- The turret of a welding robot swivels on its base. This part hangs from the turret and meets a fixed stop at both ends of the travel.
- Datum: the turret's underside (height 0) and the swivel axis.
- Seat: an upright slot in the turret's front, 24.2 mm wide, 10 mm deep and 40 mm high from the underside, open at the top. Its floor is 156 mm from the axis and has M10 threads 9 and 29 mm up.
- Stop: a ring 28 mm across, centred 164 mm from the axis, from 18 to 4 mm below the underside.
- The base passes 18 mm below the underside and must not be touched.
- Load: 7.6 kN sideways at peak torque, from either side. In a full-speed overrun, an estimated 57 to 85 kN.
- 300 a year.

A plain block suits this job: 24 mm wide, 58 high and 18 thick. It is made of quenched and tempered 42CrMo4, because C45 is too weak for a full-speed overrun. It hangs 15 mm below the turret, which overlaps the stop ring well and still clears the base by 3 mm.

The slot's sides take the blow, with 0.2 mm of play, so the two M10 screws only hold the block in. Their heads sink into 17 mm counterbores 10 mm deep and nothing stands proud.

The load acts about 8 mm below the slot. The slot's sides bear along their height, so the bending peaks about 9 mm up, at the lower screw, as if on a lever of 12.4 mm. At peak torque that is 94 N m. The weakest section crosses the lower screw's counterbore and has about 1,310 mm³, which makes 72 MPa. At 85 kN it is near 800 MPa, and C45 breaks at about 600 MPa, so a dog of C45 could crack in a full-speed overrun. The 42CrMo4 is quenched and tempered to at least 1,000 MPa and yields at about 750 MPa, so it takes only a slight set. The same blow presses on the slot's mouth with about 1,100 MPa, more than the turret's iron bears unharmed. After such a crash the dog and the slot are checked, and two screws release the dog. The outline's corners have a 3 mm radius, and the block is the same left and right, so either side can meet the stop.

CAD program (CadQuery, mm):

```python
"""Stop dog, drawn lying on its back: the face at Z = 0 meets the slot's floor, and Z points away from the swivel axis.
Y is up, and the origin is 14 mm above the turret's underside."""

import cadquery as cq

CLEARANCE = {3: 3.4, 4: 4.5, 5: 5.5, 6: 6.6, 8: 9, 10: 11, 16: 18}
CAP_HEAD = {3: (5.5, 2.5), 4: (7, 3), 5: (8.5, 4), 6: (10, 5), 8: (13, 6), 10: (16, 8)}  # ISO 4762: head, key
DOG = (24, 58, 18)
DOG_SCREW, DOG_SCREW_GRIP = 10, 8
DOG_SCREW_POINTS = [(0, -5), (0, 15)]

dog = (  # from 42CrMo4, quenched and tempered to at least 1,000 MPa
    cq.Workplane("XY")
    .box(*DOG, centered=(True, True, False))
    .edges("|Z")
    .fillet(3)
    .faces(">Z")
    .workplane(origin=(0, 0, DOG[2]))
    .pushPoints(DOG_SCREW_POINTS)
    .cboreHole(CLEARANCE[DOG_SCREW], CAP_HEAD[DOG_SCREW][0] + 1, DOG[2] - DOG_SCREW_GRIP)
)

result = dog
```
